If a robot arm overruns its travel, something solid has to catch it. Design the post that does so; there are two for each arm, so 240 a year.

It stands on the face of a 20 mm steel plate, which you may drill and thread. The datum is that face. The arm sweeps past parallel to it, and its round sleeve, 67 mm in diameter, has its axis 50 mm out from the face. A bought polyurethane tube, 22 mm inside, 36 mm outside and 60 mm long, goes over the post as the buffer, is glued to it and must begin 7 mm from the face. A gearbox flange covers the back of the plate up to 20 mm from the post's centre line.

With the drive at its peak torque the arm presses sideways with 3.84 kN. The post must be replaceable with a spanner. Dry hall, some card dust.

The post is a short cantilever, so bending sizes it. The buffer's bore fixes the shank at 21.9 mm. At its root, 43 mm from the load, 3,840 × 43 / 1,031 mm³ = 160 N/mm². I turn it from C45 bar, quenched and tempered to a yield point of 430 N/mm², which bears that with margin.

A plain stud could not carry the moment at the plate: the relieved neck behind the thread is only 13.8 mm. So a collar 36 mm wide and 7 mm thick seats on the face and also sets the buffer's distance. Tightened to about 40 kN, the collar stays closed under the 192 N m there and the neck sees mostly steady tension, about 270 N/mm². That preload matters at assembly: it takes about 115 N m at a friction of 0.12, and while the spanner turns, the twist brings the neck to about 320 N/mm². Normalised C45 would yield at 305, hence the tempered bar.

The M16 × 1.5 stud is 19 mm long, so it ends inside the 20 mm plate. Two flats on the collar, 32 mm apart, take the spanner. An ordinary one is thicker than the 7 mm collar and would foul the 36 mm tube, so the post is tightened first and the tube glued on afterwards. To replace a post, cut its tube off first.

CAD program (build123d, mm):

```python
"""Stop post."""

from functools import cache
from build123d import *

CUT = Mode.SUBTRACT


def outline(points):
    """A flat face through (u, v) or (u, v, corner radius)."""
    flat = [p[:2] for p in points]
    if sum(a[0] * b[1] - a[1] * b[0] for a, b in zip(flat, flat[1:] + flat[:1])) < 0:
        flat.reverse()
    with BuildSketch() as face:
        Polygon(*flat, align=None)
        for u, v, radius in (p for p in points if len(p) == 3):
            fillet(face.vertices().sort_by_distance((u, v, 0))[0], radius)
    return face.sketch


def block(x0, x1, y0, y1, z0, z1, mode=Mode.ADD):
    with Locations(((x0 + x1) / 2, (y0 + y1) / 2, (z0 + z1) / 2)):
        Box(abs(x1 - x0), abs(y1 - y0), abs(z1 - z0), mode=mode)


def turned(profile, axis="Z", mode=Mode.ADD):
    """Revolves (radius, position along the axis) points."""
    plane, about = {"Z": (Plane.XZ, Axis.Z), "Y": (Plane.XY, Axis.Y)}[axis]
    revolve(plane * outline(profile), about, mode=mode)


BUFFER_D = 36
BUFFER_CORE = 22
BUFFER_LENGTH = 60
BUFFER_COLLAR, BUFFER_FLATS, BUFFER_STUD = 7, 32, 19
STOP_R, STOP_TOP = BUFFER_CORE / 2 - 0.05, BUFFER_COLLAR + BUFFER_LENGTH
STOP_STUD = [(7, -BUFFER_STUD), (8, 1 - BUFFER_STUD), (8, -3), (6.9, -3), (6.9, 0), (BUFFER_D / 2, 0)]
STOP_SHANK = [(STOP_R - 1, STOP_TOP), (STOP_R, STOP_TOP - 1), (STOP_R, BUFFER_COLLAR), (BUFFER_D / 2, BUFFER_COLLAR)]


@cache
def make_stop_post():
    """Its collar seats on z = 0."""
    with BuildPart() as post:
        turned([(0, -BUFFER_STUD), *STOP_STUD, *STOP_SHANK[::-1], (0, STOP_TOP)])
        for s in (-1, 1):  # spanner flats
            block(s * BUFFER_FLATS / 2, s * BUFFER_D, -BUFFER_D, BUFFER_D, 0, BUFFER_COLLAR, CUT)
    return post.part


result = make_stop_post()
```
